- Turns a camera head about the pipe's axis.
- Driven by a steel pinion, module 0.8, 20 teeth, at 32 mm between axes. The pinion's clutch slips at 0.4 N m.
- Sits on a hollow spindle of 19.99 mm with a key 3 mm wide.
- Along the spindle, from the housing's face: a circlip ends at 2 mm, the pinion's teeth reach from 2.2 to 6.2 mm, and a ball bearing's inner ring, 23.8 mm across, starts at 9 mm.
- The pocket round it is 52 mm across.
- A switch in the housing, 19.2 mm from the axis, must sense one home position by a magnet of 4 × 4 mm.
- 8 rpm, dry air. 150 a year.

With 32 mm between axes the pinion's partner has 60 teeth, a 3:1 reduction. It is 49.6 mm over the teeth and clears the pocket by 1.2 mm all round.

The clutch limits the torque to 1.2 N m, or 50 N at the teeth. The 3.7 mm of face that mesh with the pinion see about 40 MPa, so brass is strong enough. It runs well on a steel pinion, and the magnet works in it undisturbed, as it would not in steel.

The hub fills the 7 mm between circlip and bearing, so the gear needs no fastener of its own. Its last millimetre is turned down to 23.5 mm and touches only the bearing's inner ring. The keyway runs right through and can be broached. A 4 mm hole through the web, 19.2 mm out, takes the glued home magnet.

The model, in CadQuery:

```python
"""Roll gear."""

import math
import cadquery as cq

MAGNET = 4
HOME = (-15, -41)
HEAD_MODULE = 0.8
ROLL_TEETH = 60
ROLL_Z = -53


def cos(degrees):
    return math.cos(math.radians(degrees))


def sin(degrees):
    return math.sin(math.radians(degrees))


HOME_MAGNET = (HOME[0], ROLL_Z - HOME[1])  # in the roll gear


def flank(module, teeth, backlash):
    """Points (radius, half angle) of a 20 degree involute from its foot to the tip."""
    r, base = module * teeth / 2, module * teeth / 2 * cos(20)
    involute = lambda radius: math.degrees(math.sqrt(max((radius / base) ** 2 - 1, 0)) - math.acos(min(base / radius, 1)))
    foot = max(base, r - 1.25 * module)
    return [(at, 90 / teeth - math.degrees(backlash / 2 / r) + involute(r) - involute(at)) for at in (foot, (foot + r + module) / 2, r + module)]


def gear_outline(plane, module, teeth, backlash):
    """Draws the closed outline of a gear whose flanks start at the root circle."""
    (root, foot), (middle, half), (tip, top) = flank(module, teeth, backlash)
    on = lambda radius, angle: (radius * cos(angle), radius * sin(angle))
    sketch = plane.moveTo(*on(root, -foot))
    for k in range(teeth):
        mid = 360 / teeth * k
        sketch = (
            sketch
            .threePointArc(on(middle, mid - half), on(tip, mid - top))
            .threePointArc(on(tip, mid), on(tip, mid + top))
            .threePointArc(on(middle, mid + half), on(root, mid + foot))
            .threePointArc(on(root, mid + 180 / teeth), on(root, mid + 360 / teeth - foot))
        )
    return sketch.close()


HEAD_BACKLASH = 0.04

teeth = gear_outline(cq.Workplane("XY", origin=(0, 0, 2.5)), HEAD_MODULE, ROLL_TEETH, HEAD_BACKLASH).extrude(5.5)
hub = cq.Workplane("XY", origin=(0, 0, 2)).circle(25 / 2).extrude(6)
collar = cq.Workplane("XY", origin=(0, 0, 8)).circle(23.5 / 2).extrude(1)
keyway = cq.Workplane("XY", origin=(0, 0, 2)).box(11.3, 3, 7, centered=(False, True, False))

gear = (
    teeth.union(hub).union(collar)
    .faces(">Z").workplane(origin=(0, 0, 9)).hole(20.01)
    .faces(">Z").edges(cq.selectors.RadiusNthSelector(0)).chamfer(0.3)
    .cut(keyway)
    .faces(">Z").workplane(origin=(0, 0, 9)).pushPoints([HOME_MAGNET]).hole(MAGNET)
)

result = gear
```
